A parking robot's clamp arm swings through 90 degrees, driven by a hardened left-hand worm, and needs the toothed segment that turns it with 1.4 kN m, and with up to 2.1 kN m at the motor's peak. From the arm's pivot axis, the arm offers a flat steel ledge out to a radius of 85 around a hub of radius 47; the worm's axis lies 124.35 away and 14 above the ledge, and the worm is single-start, module 4, 48 in pitch diameter and 60 long, with a lead angle of 4.8 degrees. It runs slowly in grease, must hold the load at rest for hours, and 200 are needed a year.

A slow, heavily loaded worm needs a softer partner that does not seize, so the segment is phosphor bronze, 28 thick.

The centre distance gives a wheel of 50 teeth with a pitch radius of 100.35. A 90 degree swing uses 12.5 teeth; I make 17, so that about two teeth remain beyond the worm's middle at both ends of the swing. The tooth force is 1.4 kN m / 0.1 m = 14 kN, and 21 kN at the peak. The teeth are therefore throated: they wrap the worm and touch it along lines instead of points.

Each gap is milled singly with a ball mill. For 200 a year this saves a special hob of the worm's size.

Three M10 screws clamp the segment to the ledge, and two 10 mm dowels at a radius of 69 locate it. The dowels alone should be able to hold it, and as the hub doesn't guide the segment, they then bear the tooth force and its moment. With the arm swung out, that force is 14.8 kN with its radial share, and passes 36.7 mm from the middle between the dowels, which stand 57.2 mm apart. Half of it, and a couple of 14.8 x 36.7 / 57.2 = 9.5 kN, add up at their angle to 14.2 kN on one dowel: 181 MPa in shear, and 271 MPa at the peak. The soft dowels chosen so far (ISO 2338) would yield at that; hardened ones of the same size, ISO 8734 10 x 40, must take their place. The inner edge clears the hub by 1.5 mm.

The part in build123d (millimetres):

```python
"""Worm sector left."""

from collections import namedtuple
from math import asin, atan2, cos, degrees, hypot, pi, radians, sin, sqrt, tan
from build123d import *

Z = Vector(0, 0, 1)
BOTH = (1, -1)
HUB_R = 47
MODULE = 4
TEETH = 50
WORM_D = 48
PRESSURE = 20
BACKLASH = 0.3
HELIX = degrees(asin(MODULE / WORM_D))
LEAD = pi * MODULE / cos(radians(HELIX))
PITCH_R = TEETH * LEAD / (2 * pi)
SECTOR_T = 28
SECTOR_TEETH = 17
SECTOR_SCREW_R = 69
SECTOR_SPAN = SECTOR_TEETH * 360 / TEETH
CLEAR = {3: 3.4, 4: 4.5, 5: 5.5, 6: 6.6, 8: 9, 10: 11}
Bore = namedtuple("Bore", "at along d depth blind tap thread pitch ream sink", defaults=(False, 0, 0, 0, 0, 0))


def frame(at, axis=Z, x=None):
    return Location(Plane(origin=Vector(at), z_dir=axis, x_dir=x))


def polar(r, angle, z=0):
    return Vector(r * cos(radians(angle)), r * sin(radians(angle)), z)


def clearance(m, at, along, depth, sunk=False):
    return Bore(Vector(at), along, CLEAR[m], depth, sink=2.24 * m if sunk else 0)


def reamed(d, at, along, depth, blind=False):
    return Bore(Vector(at), along, round(d - 0.21, 1), depth, blind, ream=d, sink=round(d) + 1)


def turned(profile):
    """A body of revolution about z from (radius, z) corners."""
    profile = [p for p, q in zip(profile, [*profile[1:], profile[0]]) if p != q]
    return Solid.revolve(Face(Wire.make_polygon([(r, 0, z) for r, z in profile])), 360, Axis.Z)


def drill(holes):
    """Takes drilled, tapped, reamed and countersunk holes out of the part being built."""
    cutters = []
    for h in holes:
        r = (h.tap or h.ream or h.d) / 2
        mouth = [(h.sink / 2, 0), (r, h.sink / 2 - r)] if h.sink else [(r, 0)]
        wall = [(r, h.thread), (h.d / 2, h.thread)] if h.tap and h.blind else []
        last = h.d / 2 if wall else r
        cutters.append(frame(h.at, h.along) * turned([(0, 0), *mouth, *wall, (last, h.depth), (0, h.depth + 0.6 * last * h.blind)]))
    if cutters:
        add(cutters, mode=Mode.SUBTRACT)


SECTOR_SCREWS, SECTOR_DOWELS = (-46, 0, 46), (-23, 26)  # degrees from its middle
SECTOR_BORE_R = HUB_R + 1.5
SECTOR_HOLES = [*(clearance(10, polar(SECTOR_SCREW_R, a, SECTOR_T), -Z, SECTOR_T) for a in SECTOR_SCREWS),
                *(reamed(10.05, polar(SECTOR_SCREW_R, a, SECTOR_T), -Z, SECTOR_T) for a in SECTOR_DOWELS)]


def sector_outline():
    half, tip = SECTOR_SPAN / 2, PITCH_R + MODULE
    with BuildSketch() as shape:
        with BuildLine():
            for r in (tip, SECTOR_BORE_R):
                ThreePointArc(polar(r, -half), polar(r, 0), polar(r, half))
            for s in BOTH:
                Line(polar(tip, s * half), polar(SECTOR_BORE_R, s * half))
        make_face()
    return shape.sketch


GAP_ANGLES = [k * 360 / TEETH - SECTOR_SPAN / 2 for k in range(SECTOR_TEETH + 1)]


def gap_section(height):
    """What the worm sweeps out of the wheel at this height above its axis. There its thread is a rack, and each flank is that rack's conjugate."""
    centres, lean, rise = PITCH_R + WORM_D / 2, tan(radians(PRESSURE)), LEAD / (2 * pi)
    reach = lambda addendum: sqrt((WORM_D / 2 + addendum * MODULE)**2 - height**2)  # from the worm's axis toward the wheel's

    def meshed(q, side):
        r = hypot(q, height)
        thread = side * (LEAD / 4 + BACKLASH / 2 - (r - WORM_D / 2) * lean) + rise * atan2(height, q)
        slope = side * lean * q / r + rise * height / r**2
        touch = (q - WORM_D / 2) / slope  # where the flank's normal passes through the pitch point
        return Vector(centres - q, touch, SECTOR_T / 2 + height).rotate(Axis.Z, degrees((thread - touch) / PITCH_R))

    deepest, last = reach(1.1), WORM_D / 2 - MODULE
    left, right = ([meshed(deepest + (last - deepest) * k / 4, side) for k in range(5)] for side in BOTH)
    root = Vector(centres - reach(1.4), rise * atan2(height, reach(1.4)), SECTOR_T / 2 + height)
    return Wire([Edge.make_spline(left), Edge.make_line(left[-1], right[-1]), Edge.make_spline(right[::-1]), Edge.make_three_point_arc(right[0], root, left[0])])


def tooth_gap():
    return Solid.make_loft([gap_section((SECTOR_T / 2 + 1) * k / 2) for k in range(-2, 3)])


def make_worm_sector_right():
    """17 teeth of a throated right-hand wheel of 50; one stands at angle 0, half way up. They wrap the worm, and touch it along lines across the face."""
    gap = tooth_gap()
    with BuildPart() as sector:
        extrude(sector_outline(), SECTOR_T, dir=Z)
        add([Rot(0, 0, angle) * gap for angle in GAP_ANGLES], mode=Mode.SUBTRACT)
        drill(SECTOR_HOLES)
    return sector.part


part = make_worm_sector_right()

with BuildPart() as other:
    add(mirror(part, Plane.XZ, mode=Mode.PRIVATE))

result = other.part
```
